Each drive wheel of a small tug turns on two ball bearings on a fixed axle. Something must hold the inner bearing at its distance from the chassis plate while an end screw clamps the stack.

- Axle diameter 19.98; it does not turn.
- The chassis plate's outer face is at 100 from the unit's middle, and the bearing's inner ring begins at 114.
- Bearing 6004: its inner ring is about 27 across at the face. The seal and outer ring beyond must stay free.
- The turning hub surrounds the last 2 mm with a 42 bore.
- Clamping force about 15 kN from an M8 screw.
- Four per vehicle, 400 a year.

The two faces fix the length at 14. What remains to choose is the ring's section.

An outside diameter of 26 bears on the inner ring only, and clears the turning hub by 8 all round. The bore is 20.5, half a millimetre over the axle, so the spacer slides on and cannot seize; the axle centres the bearing, not this ring.

All edges have 0.5 chamfers, which leave an end face of 25 over 21.5, or 128 mm². Under 15 kN that is about 117 MPa, which free-cutting steel bears.

It is turned and drilled from 11SMnPb30 bar, faced to length and zinc-plated. The faces matter most: they set the wheel's position and keep the bearing ring square.

CAD program (build123d, mm):

```python
"""Axle spacer. z runs outward along the axle; z = 0 is the chassis plate's outer face, 100 from the unit's middle."""

from build123d import *

WHEEL_W = 40
WHEEL_Y = 135
DISH_DEEP = 8
CHEEK_Y = 90
CHEEK_T = 10
GEAR_Y = 112
AXLE_D = 20
WHEEL_BEARING = (20, 42, 12)
BEARING_Y = (GEAR_Y + 2, WHEEL_Y + WHEEL_W - DISH_DEEP - WHEEL_BEARING[2])


def outline(points):
    """A closed sketch through (x, y) or (x, y, corner radius)."""
    with BuildSketch() as sketch:
        with BuildLine():
            Polyline(*[p[:2] for p in points], close=True)
        make_face()
        for x, y, radius in [p for p in points if len(p) > 2 and p[2]]:
            fillet(sketch.vertices().sort_by_distance((x, y, 0))[0], radius)
    face = sketch.sketch.face()
    return Sketch([face if face.normal_at().Z > 0 else -face])


def contour(steps, edge, inside=False):
    """The (radius, z) line of a turned surface given as (diameter, length) steps from z = 0, its sharp corners chamfered."""
    way, line, z = -1 if inside else 1, [], 0
    radii = [d / 2 for d, _ in steps]
    for k, (d, length) in enumerate(steps):
        r = d / 2
        start, end = [d > 0 and (n < 0 or n == len(steps) or way * (r - radii[n]) > edge + 0.2) for n in (k - 1, k + 1)]
        line += [(r - way * edge, z), (r, z + edge)] if start else [(r, z)]
        z += length
        line += [(r, z - edge), (r - way * edge, z)] if end else [(r, z)]
    return line


def half_section(outside, bore=None, edge=0.5):
    """The sketch to revolve for a turned piece."""
    bore = bore or [(0, sum(length for _, length in outside))]
    return Plane.XZ * outline(contour(outside, edge) + contour(bore, edge, True)[::-1])


def turned(outside, bore=None, edge=0.5):
    with BuildPart() as piece:
        revolve(half_section(outside, bore, edge), Axis.Z)
    return piece.part


def spacer_steps(length):
    return [(26, length)], [(AXLE_D + 0.5, length)]


INNER_SPACER = BEARING_Y[0] - CHEEK_Y - CHEEK_T

result = turned(*spacer_steps(INNER_SPACER))
```
